Two identical rods tie a pump's front block to its motor plate and guide the slide that runs between them. The pump is built 400 times a year, so 800 rods are needed.

Measured back from the block's rear face:
- The block has an M5 thread, 11 mm deep, for each rod.
- The slide is 56 mm long, with bores of 8.1 and 8.4 mm, and travels 26 mm from contact with the block.
- Behind the slide stand a 3.5 mm nut flange and 3 mm screw heads. These must meet the motor plate's plane at the end of the return stroke.
- The motor plate is 2 mm thick, with 4.5 mm holes for M4 x 10 screws.

The motor can push 140 N at stall, which pulls on the pair. The rod must be tightened without marking its running surface. Occasional damp.

The slide's bores call for an 8 mm rod. Ground stainless 303 bar gives the running surface as bought and resists damp; only the ends are worked.

The length between shoulders is the sum of what must fit: 26 + 56 + 3.5 + 3 = 88.5 mm. Both shoulders are turned square, because they set the distance between block and motor plate.

The front end is an M5 stud, 8 mm long. A relief of 3.8 mm diameter, 2 mm long, lets the shoulder seat fully. It is the weakest section: 70 N on 11.3 mm² is 6 MPa of plain tension at stall.

The rear end has an M4 thread in an 11 mm deep hole, of which the screw uses 8 mm. Two flats, 7 mm across and 5 mm long, are milled there for a spanner. They start 83.5 mm from the block, and the slide never passes 82 mm, so its bores stay on round bar.

The model, in CadQuery:

```python
"""Guide rod."""

import cadquery as cq

STROKE = 26
NUT_FLANGE = 3.5
SLIDE_L = 56
TIE_D = 8
TIE_STUD = 8
TIE_RELIEF = (3.8, 2)
TIE_TAP = 11
TIE_FLATS = (7, 5)
TIE_L = STROKE + SLIDE_L + NUT_FLANGE + 3  # the heads of the nut's screws end the return stroke

rod = (
    cq.Workplane("XZ")
    .polyline([
        (0, -TIE_L),
        (TIE_D / 2, -TIE_L),
        (TIE_D / 2, 0),
        (TIE_RELIEF[0] / 2, 0),
        (TIE_RELIEF[0] / 2, TIE_RELIEF[1]),
        (2.5, TIE_RELIEF[1]),
        (2.5, TIE_STUD - 0.5),
        (2, TIE_STUD),
        (0, TIE_STUD),
    ])
    .close()
    .revolve(360, (0, 0), (0, 1))
    .faces("<Z")
    .edges()
    .chamfer(0.4)
)

end = cq.Workplane("XY", origin=(0, 0, -TIE_L))
flats = end.rarray(TIE_FLATS[0] + TIE_D, 1, 2, 1).rect(TIE_D, TIE_D).extrude(TIE_FLATS[1])  # spanner flats
tap = end.circle(4 / 2).extrude(TIE_TAP)

result = rod.cut(flats).cut(tap)
```
